- Lower shell of a toy's endlessly turning turret; 100,000 a year.
- Datum: turning axis; x ahead, y left, z = 0 on the bearing ring's bosses.
- Below: bearing ring, screws on radius 30 at −50°, 95°, 195°; drive frame, screws (−2.5, ±9.8).
- Fixed gear ring, 83.6 across, up to z = −0.3; fixed rim at z = −3.5.
- Gears pass the floor within x −5 to 41, y −18 to 28.
- Cover meets at z = 14, 88 round with side boxes to y = ±50. Screw seats at z = 33.4: (12.3, 8.2), (−35.6, 13), (−14, −43).
- Motor brackets: z = 8.3 at (14.4, 42.6), (34.6, −8); z = 10.5 at (25.7, −24.5), (−7.3, −24.5); z = 6.6 at (31.2, −15.8), (25.8, −15.8).
- Four AA cells along y, entering from the left: x −13.55 and 1.05, z 13.4 and 28. Upright contact plate at their inner ends, y −4.3 to −2.5.
- Upright board 56 x 29 x 1.6 at x = −25.4, y −29 to 27, base z = 4.4; upright aerial wire at (−34.6, 21.4); rear slide switch.
- Carries 6 N, turns with 0.55 N·m.

So many seats at set heights call for one moulding that locates them all. It is ABS, with 1.6 mm walls and its inside on the core.

A skirt reaches down round the gear ring, with about 0.35 mm of air, and stops 0.3 mm above the fixed rim. The opening in the floor follows the gears instead of being a plain rectangle, which keeps material for the screw posts. Behind it a 1.4 mm beam runs across the floor beside the drive frame's screws and stiffens it. The opening's edge from (19, 27) to (13.4, 21) passes the turret drive's last wheel, 20.6 across about (24.25, 16.98), by 0.37 mm. With that last corner at (13.4, 20) it would pass by only 0.06 mm. That is no more than the wheel's play on its axle, so its teeth could scrape the floor.

The cells lie on two ribs between a rear and a front wall. Board and switch drop into slots from above.

The cover's posts rise almost 32 mm from the floor. They are cored from both ends, so that no thick plastic sinks, and have 0.5 mm fillets at the root. The notches for the cell door and the switch lean 3°, since the mould's halves shut on each other there.

CAD program (build123d, mm):

```python
"""Turret bowl. Heights count from the ground: the brief's z = 0 lies at z = 129 here."""

import math
from build123d import *

WALL = 1.6
DRAFT = 1
DEEP_DRAFT = 0.55       # ribs, posts and bores
SHUT_DRAFT = 3          # edges of notches and windows, where the mould's halves shut on each other
COVE = WALL / 2         # radius of the inside corners between walls
ROOT = 0.5              # and of the roots of ribs and posts
PILOT = 1.7
CLEAR = 2.4
BOSS = 4.6
FINE, COARSE = 0.5, 0.8                 # modules
PINION_Z = 10
WHEEL_Z = 40
WALK_OUTPUT_Z = 10
CRANK_Z = 16
SYNC_Z = 10
IDLER_Z = 20
STAGE = FINE * (PINION_Z + WHEEL_Z) / 2
MOUNT_T = 1.5
HIP_Z = 93
ROD_Y = 7.5
RING_R = 41.8
RETAINER_SCREW_R = 30
RETAINER_SCREWS = (-50, 95, 195)
BALL_Z = HIP_Z + ROD_Y
CRANK_SPAN = COARSE * (CRANK_Z + SYNC_Z) / 2
FRAME_EAR, EAR_SEAT = (-2.5, 9.8), 0.5
TURRET_R, SKIRT_Z, SEAM_Z, TOP_Z = 44, 125.8, 143, 166
FLOOR_Z0 = 129
FLOOR_Z1 = 129 + WALL
SKIRT_COVE = 0.5                                                    # clears the ring gear's edge
BOX_Y, BOX_BACK, BOX_FRONT = 50, -22.5, 20.5
BOXES = [(29.6, 31.8), (BOX_FRONT, BOX_Y), (BOX_BACK, BOX_Y), (-30.1, 31.2)]
BOX_FOOT, BOX_SLOPE = 128.5, 0.6
RIB_PITCH = 7
RIB_W = 4.8
RIB_COUNT = 6
DOOR_Z0 = 134
COVER_SCREWS, POST_TOP = [(12.3, 8.2), (-35.6, 13), (-14, -43)], 162.4
FLOOR_HOLE = [(-5.6, 4.2), (-5.6, -4.2), (1, -4.2), (1, -13.7), (8.6, -13.7), (8.6, -18.5), (18, -18.5), (20, -13.7), (23, -13.7), (23, -12), (27.8, -12),
              (27.8, -4.2), (38, -4.2), (41.3, 3), (41.3, 7), (38, 16), (32, 26), (26, 28), (19, 27), (13.4, 21), (13.4, 13), (17, 7), (17, 5.2), (9.6, 5.2), (9.6, 4.2)]
BEAM_X, BEAM_T, BEAM_TOP = -6.35, 1.4, 139.2                        # rib across the floor, between the cells
CELL_Y = -2.5
CELL_X, CELL_Z = (-13.55, 1.05), (142.4, 157)
BAY_BACK, BAY_FRONT, BAY_Z, PLATE_T = -20.9, 8.4, 135.15, 1.8
SWITCH_X = -41.3
SWITCH = (6, 12, 6)
BOARD_X, BOARD_Y, BOARD_Z, BOARD, BOARD_T = -24.6, -1, 147.9, (56, 29), 1.6
AERIAL_AT = (-22.4, -7)
AERIAL_X = -34.6
YAW_FACE, YAW_SCREWS = 138.8, [(14.4, 42.6), (34.6, -8)]
CASE_FEET = [(31.2, -15.8), (25.8, -15.8)]
FOOT_Z = 135.6
SUB = Mode.SUBTRACT


def polar(r, angle, centre=(0, 0)):
    return centre[0] + r * math.cos(math.radians(angle)), centre[1] + r * math.sin(math.radians(angle))


def bearing(a, b):
    return math.degrees(math.atan2(b[1] - a[1], b[0] - a[0]))


def set_in(points, inset):
    """For each corner, counterclockwise: its place when set in by inset, the point as given, the ways in and out, and the turn."""
    if sum(a[0] * b[1] - a[1] * b[0] for a, b in zip(points, points[1:] + points[:1])) < 0:
        points = points[::-1]
    corners = [Vector(p[0], p[1]) for p in points]
    for k, (corner, point) in enumerate(zip(corners, points)):
        come, go = (corner - corners[k - 1]).normalized(), (corners[(k + 1) % len(corners)] - corner).normalized()
        turn = math.atan2(come.cross(go).Z, come.dot(go))
        yield corner + Vector(0, 0, 1).cross(come + go).normalized() * (inset / math.cos(turn / 2)), point, come, go, turn


def outline(points, inset=0, least=0.3):
    """A face through corners (x, y) or (x, y, radius), set in by inset; no radius shrinks under least."""
    stops, edges = [], []
    for corner, point, come, go, turn in set_in(points, inset):
        left = Vector(0, 0, 1).cross(come + go).normalized()
        radius = max(point[2] - inset * math.copysign(1, turn), least) if len(point) > 2 else 0
        reach = radius * abs(math.tan(turn / 2))
        crown = corner + left * math.copysign(radius / math.cos(turn / 2) - radius, turn)
        stops.append((corner - come * reach, crown if radius else None, corner + go * reach))
    for (start, crown, end), (following, _, _) in zip(stops, stops[1:] + stops[:1]):
        edges += [Edge.make_three_point_arc(start, crown, end)] if crown is not None else []
        edges.append(Edge.make_line(end, following))
    return Face(Wire(edges))


def both_sides(points):
    """Corners on one side of the X axis, followed by their mirror images."""
    return [*points, *((p[0], -p[1], *p[2:]) for p in reversed(points) if p[1])]


def block(x0, x1, y0, y1, radius=0):
    return outline([(x, y, radius) if radius else (x, y) for x, y in ((x0, y0), (x1, y0), (x1, y1), (x0, y1))])


def discs(points, d):
    return [Pos(*p) * Face(Wire.make_circle(d / 2)) for p in points]


def disc(d, at=(0, 0)):
    return discs([at], d)[0]


def bar(a, b, width):
    """A face with round ends about a and b."""
    way, r = bearing(a, b), width / 2
    arcs = [Edge.make_three_point_arc(*(polar(r, way + start + step, end) for step in (0, 90, 180))) for end, start in ((b, -90), (a, 90))]
    return Face(Wire([arcs[0], Edge.make_line(arcs[0] @ 1, arcs[1] @ 0), arcs[1], Edge.make_line(arcs[1] @ 1, arcs[0] @ 0)]))


def prism(face, z0, z1, draft=DRAFT, on=Plane.XY):
    """The face extruded from z0 to z1, narrowing toward z1 by the draft."""
    solid = extrude(face, abs(z1 - z0), dir=(0, 0, 1), taper=draft, mode=Mode.PRIVATE).solid()
    return on.location * Pos(0, 0, z0) * (solid if z1 > z0 else solid.mirror(Plane.XY))


def pad(faces, z0, z1, draft=DRAFT, on=Plane.XY, mode=Mode.ADD):
    """Adds a drafted extrusion of each face to the piece being built."""
    add([prism(face, z0, z1, draft, on) for face in (faces if isinstance(faces, list) else [faces])], mode=mode)


def pocket(faces, mouth, floor, draft=DRAFT, on=Plane.XY):
    pad(faces, mouth, floor, draft, on, SUB)


def coved(room, mouth, radius=COVE):
    """A room that is to be cut out of a piece, with its sharp corners rounded but for the rim at the height mouth."""
    def sharp(edge):
        middle = edge @ 0.5
        sides = [face.normal_at(middle) for face in room.faces() if any(edge.is_same(other) for other in face.edges())]
        fold = sides[0] - sides[-1]
        return abs(middle.Z - mouth) > 0.01 and sides[0].get_angle(sides[-1]) > 55 and not room.is_inside(middle + fold.normalized() * 0.05)

    return room.fillet(radius, [edge for edge in room.edges() if sharp(edge)])


def rooted(rib, z):
    """A rib or a post that stands at the height z, with a fillet round its root."""
    ground = prism(disc(400), z - 1, z, 0)
    body = ground.fuse(rib).clean()
    top = body.faces().filter_by_position(Axis.Z, z - 0.01, z + 0.01).sort_by(SortBy.AREA)[-1]
    return (body.fillet(ROOT, top.inner_wires()[0].edges()) - ground).solid()


def holes(points, d, z0, z1, on=Plane.XY):
    pocket(discs(points, d), z0, z1, 0, on)


def bores(points, d, mouth, floor, on=Plane.XY):
    """Deep holes, d across at the mouth, that narrow with their core pins."""
    pocket(discs(points, d), mouth, floor, DEEP_DRAFT, on)


def turned(profile):
    """A solid of revolution about Z from corners (radius, z)."""
    return Solid.revolve(Plane.XZ * outline(profile), 360, Axis.Z)


UPPER_CRANK = (0, BALL_Z + CRANK_SPAN)
IDLER_AT = polar(COARSE * (CRANK_Z + IDLER_Z) / 2, 78, UPPER_CRANK)
WALK_A = polar(COARSE * (IDLER_Z + WALK_OUTPUT_Z) / 2, 40, IDLER_AT)
WALK_MOTOR = polar(STAGE, 104, WALK_A)
WALK_FACE = 15.1            # the walking motor's face, right of the middle
WALK_LUG_Z = 139.5
WALK_LUG_SCREW = (16.5, 9.4)
WALK_FEET = [(WALK_MOTOR[0] + way * WALK_LUG_SCREW[0], -WALK_FACE - WALK_LUG_SCREW[1]) for way in (1, -1)]
RETAINER_AT = [polar(RETAINER_SCREW_R, a) for a in RETAINER_SCREWS]
FRAME_EARS = [(FRAME_EAR[0], way * FRAME_EAR[1]) for way in (1, -1)]
RIBS = [(BOX_BACK + BOX_FRONT) / 2 + RIB_PITCH * (k - (RIB_COUNT - 1) / 2) for k in range(RIB_COUNT)]
BOARD_ENDS = [BOARD_Y + way * BOARD[0] / 2 for way in (-1, 1)]


def turret_body(z0, z1, inset=0.0, radius=0.0):
    """The round body with its two side boxes, from the seam to z1; radius rounds its corners."""
    drum, boxes = prism(disc(2 * (TURRET_R - inset)), z0, z1), prism(outline(both_sides(BOXES), inset), z0, z1)
    foot = BOX_FOOT + inset * math.hypot(1, BOX_SLOPE)
    if z1 < z0:
        boxes &= turned([(0, foot - 4 * BOX_SLOPE), (TURRET_R - 4, foot - 4 * BOX_SLOPE), (TURRET_R + 16, foot + 16 * BOX_SLOPE),
                         (TURRET_R + 16, TOP_Z), (0, TOP_Z)])
    return coved(drum, z0, radius).fuse(coved(boxes.solid(), z0, radius)) if radius else drum.fuse(boxes)


def panel_ribs(z0, z1, reach):
    """The ribs of the right side box, which match those of the door."""
    return [prism(block(x - RIB_W / 2, x + RIB_W / 2, -BOX_Y - reach, -BOX_Y + 0.9), z0, z1) for x in RIBS]


def stand(face, top):
    """Stands a rib or a post on the turret's floor, with a fillet at its root as far as that floor is level."""
    rib = prism(face, FLOOR_Z1, top, DEEP_DRAFT)
    add([rib, rooted(rib, FLOOR_Z1) & prism(disc(2 * TURRET_R + 1.6), FLOOR_Z0, FLOOR_Z1 + 2 * ROOT, 0) & turret_body(SEAM_Z, FLOOR_Z0, WALL / 2)])


def doorway(z):
    """The mouth of the cell bay, from the seam to z."""
    return prism(block(BAY_BACK - 0.7, BAY_FRONT + 0.7, BOX_Y - 4, BOX_Y + 3), SEAM_Z, z, SHUT_DRAFT)


def bowl_notches():
    """Over the door's sill, and for the switch's slider."""
    return [doorway(BAY_Z - 0.2), prism(block(-TURRET_R - 2, SWITCH_X, -3.4, 3.4), SEAM_Z, SEAM_Z - SWITCH[2] + 1.2, SHUT_DRAFT)]


sx, sy, sz = SWITCH
plate = CELL_Y - PLATE_T
with BuildPart() as bowl:
    add(turret_body(SEAM_Z, SKIRT_Z))
    add(turret_body(SEAM_Z, FLOOR_Z1, WALL, COVE), mode=SUB)
    add(coved(prism(disc(2 * RING_R + 0.8), SKIRT_Z, FLOOR_Z0), SKIRT_Z, SKIRT_COVE), mode=SUB)
    add(panel_ribs(SEAM_Z, DOOR_Z0 + 0.6, 1))
    add(bowl_notches(), mode=SUB)
    # Cell bay, and the beam that carries the crank frame
    (u, v), back, front = COVER_SCREWS[0], BAY_BACK - 1.7, BAY_FRONT + 1.7
    stand(outline([(back, plate - 1.7), (BAY_BACK + 1.3, plate - 1.7), (BAY_BACK + 1.3, plate - 0.03), (BAY_BACK, plate - 0.03), (BAY_BACK, BOX_Y - 9), (back, BOX_Y - 9)]),
          CELL_Z[1] + 3)
    stand(block(BAY_FRONT, front, 5.3, BOX_Y - 6), CELL_Z[1] + 3)
    pad(outline([(BAY_FRONT + 0.6, 5.4), (u - 0.6, v - 2.2), (u - 0.6, v + 2.2), (BAY_FRONT + 0.6, v + 4.6)]), FLOOR_Z1, CELL_Z[1] + 3, DEEP_DRAFT)
    for x in CELL_X:
        stand(block(x - 0.7, x + 0.7, 6, BOX_Y - 6.5), BAY_Z)
    stand(block(BEAM_X - BEAM_T / 2, BEAM_X + BEAM_T / 2, -38, 38), BEAM_TOP)
    # Seats of contact plate, crank frame, board and switch
    pad([block(-10, BEAM_X, plate - 1.4, plate - 0.03), block(-10, BEAM_X, CELL_Y + 0.03, CELL_Y + 1.4)], FLOOR_Z1, FLOOR_Z1 + 3, DEEP_DRAFT)
    pad([bar(at, (BEAM_X + 2, at[1]), BOSS + 0.4) for at in FRAME_EARS], FLOOR_Z1 - 0.2, FLOOR_Z1 + EAR_SEAT, 0)
    for y, way in zip(BOARD_ENDS, (-1, 1)):
        pad(block(BOARD_X - BOARD_T - 1.6, BOARD_X + 2.4, y - way * 1.2, y + way * 1.7), FLOOR_Z1, SEAM_Z, DEEP_DRAFT)
        pocket(block(BOARD_X - BOARD_T - 0.15, BOARD_X + 0.15, y - way * 2, y + way * 0.2), SEAM_Z, BOARD_Z - BOARD[1] / 2, DEEP_DRAFT)
    pad([block(SWITCH_X - 1.4, SWITCH_X + sx + 1.5, way * (sy / 2 - 1.4), way * (sy / 2 + 1.5)) for way in (1, -1)], FLOOR_Z1, SEAM_Z, DEEP_DRAFT)
    pocket(block(SWITCH_X - 0.1, SWITCH_X + sx + 0.1, -sy / 2 - 0.1, sy / 2 + 0.1), SEAM_Z, SEAM_Z - sz, DEEP_DRAFT)
    x, y = AERIAL_X, BOARD_Y - AERIAL_AT[0]
    pad([(block(-TURRET_R, x + 2.5, y + way * 0.5, y + way * 2.1) & disc(2 * TURRET_R - WALL)).faces()[0] for way in (1, -1)], FLOOR_Z1, SEAM_Z, DEEP_DRAFT)
    pad(bar(*CASE_FEET, 1.6), FLOOR_Z1 - 0.2, FOOT_Z, DEEP_DRAFT)
    pocket(outline(FLOOR_HOLE), FLOOR_Z1 + COVE, FLOOR_Z0 - SKIRT_COVE, 0)
    holes([*RETAINER_AT, *FRAME_EARS], CLEAR, FLOOR_Z0, FLOOR_Z1 + EAR_SEAT)
    # Screw posts; the tall ones are cored from both ends
    for places, top in ((COVER_SCREWS, POST_TOP), (YAW_SCREWS, YAW_FACE - MOUNT_T), (WALK_FEET, WALK_LUG_Z)):
        for at in places:
            stand(disc(BOSS + (top - FLOOR_Z1) * 0.02, at), top)
        bores(places, PILOT + 0.05, top, max(top - 12, FLOOR_Z1 - 0.6))
    bores(COVER_SCREWS, 2.6, FLOOR_Z0 - 1, POST_TOP - 11.5)
    pad(discs(CASE_FEET, BOSS + 0.1), FLOOR_Z1 - 0.2, FOOT_Z, DEEP_DRAFT)
    bores(CASE_FEET, PILOT + 0.05, FOOT_Z, FLOOR_Z1 - 0.6)

result = bowl.part
```
